Please design the palm-side cover of a life-size toy hand, including half of the thumb. The sculpted skin and its seam are given.

Datum is the centre of the wrist's end: x to the little finger, y to the palm, z to the fingertips. The back shell offers seven screw bosses, 4.8 mm across, for 2.6 x 8 screws, with tops at (x, z, y): (-35.5, 87, -11), (-5, 108.5, -30), (12, 108.5, -27.5), (41.3, 107.3, 10.5), (31, 22, 6), (-32, 23, 9.5), (-64.5, 109.5, 13). Three posts with 2.1 mm holes top out at (-31.5, 48, 10), (28, 49, 10), (22.5, 106, -14).

An oval wrist cap has a flange of 79.8 x 73.6 mm lying from z 2 to 3.3; the two shells must trap it. The little finger turns about an axis along x at y 5, z 99; its flat root face lies at x 47.6 and needs 0.6 mm of air. The index finger turns about y -46.5, z 94; its root face, 7.5 mm farther toward the back and leaning 20 degrees, needs the same. A rubber pad with a 4.9 mm neck snaps into the thumb tip, which takes 4 N. Children handle and drop the toy. We build 100,000 a year.

This is a large sculpted cover that must close on seven bosses at very different depths and survive drops. I mould it in ABS with a 1.8 mm wall, which is tough and takes the skin's detail straight from the tool.

Each screw sits in a well that runs from the skin down to its boss. The wells are 5.3 mm across at the bottom and widen outward for draft. Their 1.6 mm floors have 2.9 mm holes, so one short screw length serves all seven.

Three 2 mm pins enter the back shell's posts by 3 mm and place the cover before the screws go in. The seam is stepped, 0.9 mm wide and about 1.2 mm high, so the edges can't slide past each other.

At the wrist a rim and a rib leave a groove for the cap's 1.3 mm flange, so the cap needs no screws. Draft opens the groove from 1.5 mm at the palm's crown to 2.2 mm at the seam, so it slides over the flange and holds it at the crown. The thumb tip has a waisted 5 mm hole for the pad, with thicker plastic round it. Beside the little finger the skin is cut to a flat at x 47, which leaves the finger's root its 0.6 mm.

The part in CadQuery (millimetres):

```python
"""Palm shell."""

import math
import cadquery as cq

WALL = 1.8  # body shells
DRAFT, DEEP_DRAFT = 1.0, 0.7
LIP, LIP_HEIGHT = 0.9, 1.2  # stepped seam of the body shells
SHELL_SCREW = (2.6, 8, 2.05, 2.9, 5.5)
WELL_FLOOR = 1.6
STATIONS = (0, 0.004, 0.07, 0.22, 0.4, 0.6, 0.78, 0.93, 0.996, 1)
BODY_RIBS = (
    ((-43, 0, 0), (0, 0), (43, 0, 0), (24, 35, 40, 40, 35, 24)),
    ((-42, 0, 4), (0, 4), (42, 0, 4), (24, 35, 39, 39, 35, 24)),
    ((-40, 2, 12), (0, 12), (40, 1, 12), (25, 34, 37, 37, 34, 25)),
    ((-37, 6, 20), (0, 22), (36, 3, 23), (27, 33, 36, 36, 32, 24)),
    ((-35, 8, 30), (0, 33), (34, 3, 35), (26, 31, 35, 35, 31, 21)),
    ((-36, 9, 38), (0, 43), (34, 3, 46), (22, 30, 34, 34, 30, 21)),
    ((-38, 8, 45), (1, 53), (38, 4, 61), (21, 29, 33, 33, 30, 22)),
    ((-41, 7, 51), (2, 62), (44, 6, 77), (20, 29, 31, 32, 27, 18)),
    ((-44, 6, 56), (4, 69), (49, 11, 90), (20, 28, 30, 29, 21, 20)),
    ((-46, 5, 59), (4, 76), (51, 13, 110), (20, 27, 29, 22, 18, 24)),
    ((-48, 4, 62), (-1, 82), (39, 1, 115), (20, 25, 26, 16, 8, 20)),
    ((-50, 4, 66), (-8, 85), (23, -22, 113), (18, 24, 22, 14, 2, -5)),
    ((-51, 4, 68), (-16, 86), (7, -38, 114), (16, 23, 21, 12, 3, -21)),
    ((-53, 3, 72), (-25, 85), (-16, -43, 115), (14, 21, 22, 14, 0, -14)),
    ((-55, 3, 75), (-34, 85), (-33, -46, 113), (12, 18, 21, 17, 2, -19)),
    ((-58, 3, 80), (-41, 87), (-35, -28, 103), (10, 14, 16, 15, 8, -8)),
    ((-62, 3, 85), (-49, 91), (-40, -5, 96), (10, 12, 13, 12, 9, 4)),
    ((-67, 5, 91), (-57, 96), (-50, 3, 99), (11, 14, 15, 14, 12, 9)),
    ((-74, 9, 99), (-63, 104), (-53, 7, 108), (16, 19, 19, 18, 16, 13)),
    ((-75, 13, 108), (-66, 112), (-58, 11, 116), (20, 23, 24, 24, 21, 17)),
    ((-80, 19, 116), (-70, 120), (-60, 16, 125), (26, 30, 31, 31, 29, 24)),
    ((-82, 21, 124), (-73, 127), (-64, 19, 130), (27, 30, 32, 32, 29, 25)),
    ((-79, 21, 132), (-73, 132), (-67, 21, 132), (25, 27, 27, 27, 27, 25)),
    ((-75, 21, 133), (-73, 133), (-71, 21, 133), (22, 23, 23, 23, 23, 22)),
)
PALM_FOLDS = ((1.5, 5, ((-12, 74), (-18, 86), (-19, 97), (-18, 104))), (1.5, 3.5, ((-2, 78), (-4, 90), (-4, 102))), (-0.9, 3.5, ((4, 84), (4, 93), (5, 104))),
              (-1.2, 3, ((-33, 92), (-31, 97))), (-1.0, 4, ((-22, 44), (0, 48), (20, 46))))
KNUCKLE_WAVES = ((-4.2, 6, ((15, 114), (16, 114))), (-3.5, 3.5, ((34, 114), (35, 114))), (1.5, 3.5, ((41, 113), (42, 113))))  # of the rim between the fingers
CREASE_D = 1.2
THUMB_FOLDS = (((-62, 102.5), 118, 15, -1.2),)
THUMB_PAD = ((-73.7, 26.1, 130.6), (-0.1, 0.62, 0.78))  # point of the skin, and its normal
SHELL_JOINTS = (((-35.5, 87), -11), ((-5, 108.5), -30), ((12, 108.5), -27.5), ((41.3, 107.3), 10.5), ((31, 22), 6), ((-32, 23), 9.5), ((-64.5, 109.5), 13))
SHELL_PINS = (((-31.5, 48), 10), ((28, 49), 10), ((22.5, 106), -14))
PIN_D = 2.0
LITTLE_FACE = 47  # x of the flat under the little finger
WRIST_RIM = (39, 35.7, -5, 2)  # half axes of the opening, and the z of its faces
WRIST_RIB = (38.8, 35.5, 3.3, 5.6)
WRIST_DISH = 0.5  # of the end face
PAD_D = 10
PAD_WAIST = 5
PAD_DEPTH = 2.6
INDEX_X = -20
INDEX_ROOT = ((-46.5, 94), 20, 7.5, 15)
JOINT_GAP = 0.6


def polar(start, length, angle):
    return (start[0] + length * math.cos(math.radians(angle)), start[1] + length * math.sin(math.radians(angle)))


def blend(rows, count, crowd=0.0):
    """So many rows along the cubic B-spline that the given rows control, crowded toward its middle."""
    spans = len(rows) - 3
    knots, out = [0, 0, 0, *range(spans + 1), spans, spans, spans], []
    for i in range(count):
        t = spans * (i / (count - 1) + crowd * math.sin(math.tau * i / (count - 1)) / math.tau)
        k = min(int(t), spans - 1)
        near = list(rows[k:k + 4])
        for level in (1, 2, 3):
            for j in range(3, level - 1, -1):
                f = (t - knots[k + j]) / (knots[k + j + 4 - level] - knots[k + j])
                near[j] = [a + f * (b - a) for a, b in zip(near[j - 1], near[j])]
        out.append(near[3])
    return out


def distance_to(course, x, z):
    best = math.inf
    for (ax, az), (bx, bz) in zip(course, course[1:]):
        f = min(max(((x - ax) * (bx - ax) + (z - az) * (bz - az)) / ((bx - ax) ** 2 + (bz - az) ** 2), 0), 1)
        best = min(best, math.hypot(x - ax - f * (bx - ax), z - az - f * (bz - az)))
    return best


def swell(courses, x, z):
    return sum(high * math.exp(-(distance_to(course, x, z) / wide) ** 2) for high, wide, course in courses)


def sections():
    """The palm half of the skin, as sections of points from seam to seam."""
    out = []
    for ax, ay, az, mx, mz, bx, by, bz, *depths in blend([[*a, *m, *b, *palm] for a, m, b, palm in BODY_RIBS], 80, 0.5):
        heights, points = (ay, (ay + depths[0]) / 2, *depths, (by + depths[-1]) / 2, by), []
        for s, y in blend(list(zip(STATIONS, heights)), 41):
            x, z = (a * (1 - s) * (1 - 2 * s) + 4 * m * s * (1 - s) + b * s * (2 * s - 1) for a, m, b in ((ax, mx, bx), (az, mz, bz)))
            points.append(cq.Vector(x, y + swell(KNUCKLE_WAVES, x, z) + swell(PALM_FOLDS, x, z) * min(10 * s, 10 * (1 - s), 1), z))
        out.append(points)
    return out


GRID = sections()


def inward(i, j):
    along = GRID[min(i + 1, len(GRID) - 1)][j] - GRID[max(i - 1, 0)][j]
    across = GRID[i][min(j + 1, len(GRID[i]) - 1)] - GRID[i][max(j - 1, 0)]
    hand = (GRID[1][0] - GRID[0][0]).cross(GRID[0][-1] - GRID[0][0]).y
    return across.cross(along).normalized() * math.copysign(1, hand)


def seam_step(i):
    """The points of the body's stepped seam, from each edge of a section inward."""
    out = []
    for j, other in ((0, -1), (-1, 0)):
        edge, chord = GRID[i][j], GRID[i][other] - GRID[i][j]
        run = GRID[min(i + 1, len(GRID) - 1)][j] - GRID[max(i - 1, 0)][j]
        square = cq.Vector(run.z, 0, -run.x).normalized() * (1 if j == 0 else -1)
        near_end = max(1 - min(i, len(GRID) - 1 - i) / 4, 0)
        way = (square * (1 - near_end) + cq.Vector(chord.x, 0, chord.z).normalized() * near_end) * min(chord.Length / 14, 1)
        land = edge + way * LIP
        gap = cq.Vector(0, 0.1, 0)
        rise = cq.Vector(0, (LIP_HEIGHT + 0.2) * min(chord.Length / 22, 1) ** 1.5, 0)
        out.append([edge, land + gap, land + rise + gap, edge + way * (WALL + 0.9) + rise])
    return out


def skin(inset=0.0, past=0.0):
    """Half of a skin as a solid. With inset it lies that far inside; with past it runs that far beyond the seam."""
    wires = []
    for i, row in enumerate(GRID):
        arc = [p + inward(i, j) * inset for j, p in enumerate(row)] if inset else row
        if i in (0, len(GRID) - 1):  # the end sections are level
            level = arc[len(arc) // 2].z
            arc = [cq.Vector(p.x, p.y, level) for p in arc]
        rims = [[p, p - cq.Vector(0, past, 0)] for p in (arc[0], arc[-1])] if past else seam_step(i)
        a, b = rims[0][-1], rims[1][-1]
        spots = [arc[round(f * (len(arc) - 1))] for f in (0.36, 0.5, 0.64)]
        across = [cq.Vector(p.x, a.y + (b.y - a.y) * f, p.z) for p, f in zip(spots, (0.12, 0.5, 0.88))]
        back = [*rims[1], *across[::-1], *rims[0][::-1]]
        spline = cq.Edge.makeSpline(arc, parameters=list(range(len(arc))))
        wires.append(cq.Wire.assembleEdges([spline, *(cq.Edge.makeLine(p, q) for p, q in zip(back, back[1:]))]))
    return cq.Solid.makeLoft(wires)


def along_y(at, d, y0, y1, draft=0.0):
    """A round pin of diameter d at its foot, which narrows along its way."""
    foot, way, length = cq.Vector(at[0], y0, at[1]), cq.Vector(0, math.copysign(1, y1 - y0), 0), abs(y1 - y0)
    if draft:
        return cq.Solid.makeCone(d / 2, d / 2 - length * math.tan(math.radians(draft)), length, foot, way)
    return cq.Solid.makeCylinder(d / 2, length, foot, way)


def oval(a, b, z):
    """The wrist's outline at a height z, with half axes a and b."""
    half = GRID[0][::4]
    points = [(p.x * a / half[-1].x, p.y * b / half[len(half) // 2].y) for p in half]
    loop = [*points[::-1], *((x, -y) for x, y in points[1:-1])]
    return cq.Wire.assembleEdges([cq.Edge.makeSpline([cq.Vector(x, y, z) for x, y in loop], periodic=True)])


def on_skin(at, lift):
    """The point that lies so high above the skin over a place (x, z)."""
    _, i, j = min((math.dist(at, (p.x, p.z)), i, j) for i, row in enumerate(GRID) for j, p in enumerate(row))
    p, n = GRID[i][j], inward(i, j) * -1
    return cq.Vector(at[0], p.y - (n.x * (at[0] - p.x) + n.z * (at[1] - p.z)) / n.y, at[1]) + n * lift


def bead(points, d):
    path = cq.Edge.makeSpline(points)
    return cq.Workplane(cq.Plane(origin=points[0], normal=path.tangentAt(0))).circle(d / 2).sweep(path).val()


def crease(at, heading, width, bow):
    """A bowed groove across a knuckle, shallower at its ends."""
    spots = [(polar(polar(at, bow * (1 - f * f), heading), f * width / 2, heading + 90), f) for f in (-1, -0.7, -0.35, 0, 0.35, 0.7, 1)]
    return bead([on_skin(spot, 0.15 + 0.2 * f ** 4) for spot, f in spots], CREASE_D)


def pad_place(pad):
    origin = cq.Vector(*pad[0]) - cq.Vector(*pad[1]).normalized() * PAD_DEPTH
    return cq.Location(cq.Plane(origin=origin, normal=pad[1])) * cq.Location(cq.Vector(0, 0, 0), cq.Vector(0, 0, 1), 40)


def pad_seat(pad):
    """The waisted hole that a pad snaps into, and the boss round it."""
    r = PAD_WAIST / 2
    seat = [(0, -1.6), (r + 1.8, -1.6), (r, 0), (PAD_D / 2 + 0.1, PAD_DEPTH - 1.1), (PAD_D / 2 + 4.1, PAD_DEPTH + 2.9), (0, PAD_DEPTH + 2.9)]
    boss = [(0, -1), (r + 2, -1), (r + 5.5, 2.2), (0, 2.2)]
    return [cq.Workplane("XZ").polyline(shape).close().revolve(360, (0, 0, 0), (0, 1, 0)).val().moved(pad_place(pad)) for shape in (seat, boss)]


def in_joint(joint, *points):
    """Points of an index joint, given along the finger and toward its back."""
    return [polar(polar(joint[0], a, 180 - joint[1]), d, 270 - joint[1]) for a, d in points]


def root_flats(depth):
    """What is taken off the body for the index and little fingers, reaching depth further in."""
    face, (y, lean) = INDEX_ROOT[2] - JOINT_GAP - depth, (10, 25 * math.tan(math.radians(DRAFT)))
    index = in_joint(INDEX_ROOT, (face, -28), (30, -28), (30, 15), (face, 15))
    x = LITTLE_FACE - depth
    little = [(x - lean, y - 25), (x, y), (x - lean, y + 25), (x + 15, y + 25), (x + 15, y - 25)]
    return [
        cq.Workplane("YZ", origin=(INDEX_X - 22, 0, 0)).polyline(index).close().extrude(44).val(),
        cq.Workplane("XY", origin=(0, 0, 65)).polyline(little).close().extrude(60).val(),
    ]


def wrist_rings():
    """The rim and the rib that hold the cap between them."""
    lean = (45 + 48) * math.tan(math.radians(0.6))
    return [
        cq.Workplane("YZ")
        .polyline([(45, low), (45, high), (-48, high - lean), (-48, low + lean)])
        .close()
        .extrude(60, both=True)
        .cut(cq.Solid.extrudeLinear(oval(a, b, -10), [], cq.Vector(0, 0, 20)))
        .val()
        for a, b, low, high in (WRIST_RIM, WRIST_RIB)
    ]


def wrist_dish():
    a, b = WRIST_RIM[:2]
    return cq.Solid.makeLoft([oval(a + grow, b + grow, z) for grow, z in ((10, -WRIST_DISH - 0.1), (-1, WRIST_DISH + 0.1))], True)


def shell_wells():
    return [along_y(at, SHELL_SCREW[4] - 0.2, y + WELL_FLOOR, 45, -DEEP_DRAFT) for at, y in SHELL_JOINTS]


def shell_room(*fittings):
    return skin(WALL, 45).cut(*root_flats(WALL), *wrist_rings(), *fittings).clean()


def shell_posts(posts):
    """Posts cut off inside the shell's wall."""
    within = skin(WALL * 0.6, 45).cut(*root_flats(WALL * 0.6))
    return [s for post in posts for s in within.intersect(post).Solids()]


seat, boss = pad_seat(THUMB_PAD)
posts = [along_y(at, SHELL_SCREW[4] + 2.2, y, 45, -DEEP_DRAFT) for at, y in SHELL_JOINTS] + [along_y(at, 3.4, y + 0.2, 45, -DEEP_DRAFT) for at, y in SHELL_PINS]
pins = [along_y(at, PIN_D, y + 1, y - 3, DRAFT) for at, y in SHELL_PINS]
holes = [along_y(at, SHELL_SCREW[3], y - 1, y + WELL_FLOOR + 1) for at, y in SHELL_JOINTS]

shell = skin().cut(*root_flats(0), wrist_dish(), *[crease(*fold) for fold in THUMB_FOLDS]).clean()
shell = shell.cut(shell_room(boss)).clean()
shell = shell.fuse(*shell_posts(posts), *pins).clean()
shell = shell.cut(*shell_wells(), seat, *holes).clean()

result = cq.Workplane(obj=shell)
```
